Please design the rear panel that closes a welding robot's connector box and carries its electrics. Measure from the panel's centre, seen from inside, x right and y up. The box has an opening of 232 × 88 and six M5 threads at x 0 and ±123, y ±50. Two bulkhead sockets go on from outside at x −88 and −34, y 0; each needs a 35 × 60 cut-out and four M4 on 32 × 83. Inside go a circuit board at (56, 15), on four M3 standoffs 96 × 44 apart, and a battery holder at (56, −28) with two M4, 76 apart. An M4 earth screw sits at (−4, −34). Pushing a plug home takes about 100 N. Spatter and dust reach the outside. We build 1,000 a year.

Everything here is a flat pattern of holes, so a laser-cut steel plate does it without a tool, and steel takes threads and a bonding screw well.

I make it 266 × 124, which overlaps the opening by 17 mm at the sides and 18 mm above and below, enough for the M5 screws. The thickness is 4.76 mm. That gives almost seven turns of M4 thread for sockets, battery and earth, so no loose nuts are needed behind the panel. It also keeps the narrow strips beside the cut-outs stiff: a 19 mm strip spanning 100 mm bends less than 0.1 mm under 100 N.

The board's standoffs are pressed into 4.2 mm holes, which leaves no screw heads outside. The corners are rounded to 6 mm, and the plate is tumbled and painted. The M4 threads and the standoffs' holes are masked, and so is a 12 mm circle round the earth screw on the inside, because its lug must lie on bare steel to bond the panel.

The part in CadQuery (millimetres):

```python
"""Connector panel. Rear panel of the base

The origin lies 70 below the panel's centre, on the outer face; x and y run as in the brief, and z runs inward.
"""

import cadquery as cq

PANEL_SIZE = (266, 124)
PANEL_Z = 70
PANEL_T = 4.76
PANEL_SCREWS = [(y, PANEL_Z + z) for y in (-123, 0, 123) for z in (-50, 50)]
SOCKETS_Y, SOCKET_CUTOUT, SOCKET_SPAN = (-88, -34), (35, 60), (32, 83)  # size 10B bulkhead housings
BOARD_SPAN = (96, 44)
BOARD_AT = (56, 85)
BATTERY_AT, BATTERY_SPAN, PANEL_EARTH = (56, 42), 76, (-4, 36)


def corners_of(w, h, at=(0, 0)):
    return [(at[0] + i * w / 2, at[1] + j * h / 2) for i, j in ((-1, -1), (1, -1), (1, 1), (-1, 1))]


SOCKET_SCREWS = [p for y in SOCKETS_Y for p in corners_of(*SOCKET_SPAN, (y, PANEL_Z))]
BATTERY_SCREWS = [(BATTERY_AT[0] + i * BATTERY_SPAN / 2, BATTERY_AT[1]) for i in (1, -1)]

sockets = (
    cq.Workplane("XY")
    .pushPoints([(y, PANEL_Z) for y in SOCKETS_Y])
    .rect(*SOCKET_CUTOUT)
    .extrude(PANEL_T)
    .edges("|Z")
    .fillet(2)
)

panel = (
    cq.Workplane("XY")
    .center(0, PANEL_Z)
    .rect(*PANEL_SIZE)
    .extrude(PANEL_T)
    .edges("|Z")
    .fillet(6)
    .cut(sockets)
)

for points, d in (
    (PANEL_SCREWS, 5.5),
    (SOCKET_SCREWS + BATTERY_SCREWS + [PANEL_EARTH], 4),
    (corners_of(*BOARD_SPAN, BOARD_AT), 4.2),
):
    panel = panel.cut(cq.Workplane("XY").pushPoints(points).circle(d / 2).extrude(PANEL_T))

result = panel
```
